The electrical box on a robot's elbow has lamps inside that fitters want to read without opening it. Please design its window; we build 150 robots a year.

The open front measures 280 x 138. Taking its middle as datum, four posts with M4 threads stand at x = ±130, y = ±59, 0.5 proud of the rim. A steel frame of the same outline, with a border 13 wide, goes on top, and M4 x 12 screws pass through frame and window into the posts. The frame is 1.5 thick.

The box moves with the arm, in a hall at 5 to 40 °C with paper dust. Nothing leans on the window.

Lamps must show and most dust must stay out, so this is a flat transparent plate that covers the whole front. Tinted acrylic lets lit lamps through, and a laser cuts outline and holes in one go with a clean edge. No mould is needed.

It takes the box's outline, 280 x 138, with 3 mm corners. The frame lies under the screws' heads, so they don't bear on the plastic itself. The window rests on the posts; the 0.5 mm gap at the rim can still pass fine dust. A thickness of 3 mm is stiff enough between the posts, and leaves the M4 x 12 screws 7.5 mm in the posts.

Acrylic grows more than steel. Over the 260 mm between posts, 20 degrees make a difference of about 0.3 mm, or 0.15 at each screw. The 4.5 mm holes leave 0.25 all round.

The part in CadQuery (millimetres):

```python
"""Box pane."""

import cadquery as cq

CLEAR = {3: 3.4, 4: 4.5, 5: 5.5, 6: 6.6, 8: 9, 10: 11, 12: 13.5, 16: 17.5, 20: 22}

BOX = (280, 138, 81)
PANE_T = 3

result = (
    cq.Workplane("XY")
    .box(BOX[0], BOX[1], PANE_T, centered=(True, True, False))
    .edges("|Z")
    .fillet(3)
    .faces(">Z")
    .workplane(origin=(0, 0, PANE_T))
    .rarray(BOX[0] - 20, BOX[1] - 20, 2, 2)
    .hole(CLEAR[4])
)
```
